When a mower's clutch is switched off, or its wire breaks, permanent magnets must hold a steel disc against two brake shoes. Each shoe has one magnet under it.
- It lies between a steel flange and the steel shoe, 7.8 mm apart, and sends its flux from one to the other: about 0.17 mWb.
- Spacer bushes set the 7.8 mm, and riveting squeezes them hard. They are sorted by length and chosen to suit each clutch, so the 7.8 mm varies a little. The magnet must bear none of that force.
- It sits in a plastic cage with a pocket of 21.5 x 25.5 mm. Two collars round the bushes, 9.7 mm across, cut into the pocket. From its centre they stand 5.5 mm along the short side and 14 mm along the long side, at opposite corners.
- The second place is a mirror image of the first and needs the opposite pole up. One part should serve both.
- Air at 60 °C, wet grass, hosing.
- 120,000 a year, two per clutch.

Ferrite is cheap and doesn't rust, but it is weak: at about 0.39 T, 0.17 mWb takes some 436 mm². So the magnet fills its pocket as far as the bushes allow. Ferrite also loses about 0.2% of its flux per degree, or 8% from 20 to 60 °C. A grade with 0.39 T at 20 °C would give under 0.16 mWb in the hot air, so the magnet must be ordered in a strong grade, with a remanence of at least 0.44 T at 20 °C.

Its outline starts from 21 x 25 mm. A full rectangle would run into the collars, so two opposite corners are cut off, each 14 mm along one side and 6.3 mm along the other. What remains is 436 mm². The corners are rounded to 1 mm, because fired ceramic chips at sharp edges.

Turned over, the outline fits the mirrored place and brings the other pole up, so there is only one shape to make.

The powder is pressed and fired, which leaves the height uncertain, so both pole faces are ground to 7.7 mm. That is 0.1 mm less than the bushes: they take the riveting force, and the brittle magnet isn't crushed. As the bushes vary, this holds only if no magnet is higher than 7.7 mm and no bush shorter than 7.75 mm is chosen. The small gap costs little flux beside 7.7 mm of magnet. It is magnetised through its thickness, every piece with the same pole on the face that is up in the program. A piece magnetised the other way would bring like poles up in the two places and weaken the brake.

CAD program (CadQuery, mm):

```python
"""Magnet, drawn at its distance from the clutch's shaft.

The shaft's axis is at x = 0, and x runs outward along the magnet's short side.
z = 0 is at half the magnet's height; the heights below only give the bushes' length.
"""

import cadquery as cq

FLANGE_Z = 38.5
ROTOR_Z, GAP = 42.5, 0.5  # friction face, and the armature's stroke
ARMATURE_T = 3.3
ARMATURE_Z = ROTOR_Z + GAP
ARMATURE_TOP = ARMATURE_Z + ARMATURE_T
MAGNET_X = 79.5
MAGNET_L = 21
MAGNET_W = 25
BUSH_H = ARMATURE_TOP - FLANGE_Z
MAGNET_H = BUSH_H - 0.1


def magnet_plan():
    """Six sides: two corners give way to the bushes."""
    x, y, side, end = MAGNET_L / 2, MAGNET_W / 2, 3.5, 6.3
    return (
        cq.Workplane("XY", origin=(MAGNET_X, 0, -MAGNET_H / 2))
        .polyline([(-x, -y), (-side, -y), (x, end - y), (x, y), (side, y), (-x, y - end)])
        .close()
    )


magnet = magnet_plan().extrude(MAGNET_H).edges("|Z").fillet(1)

result = magnet
```
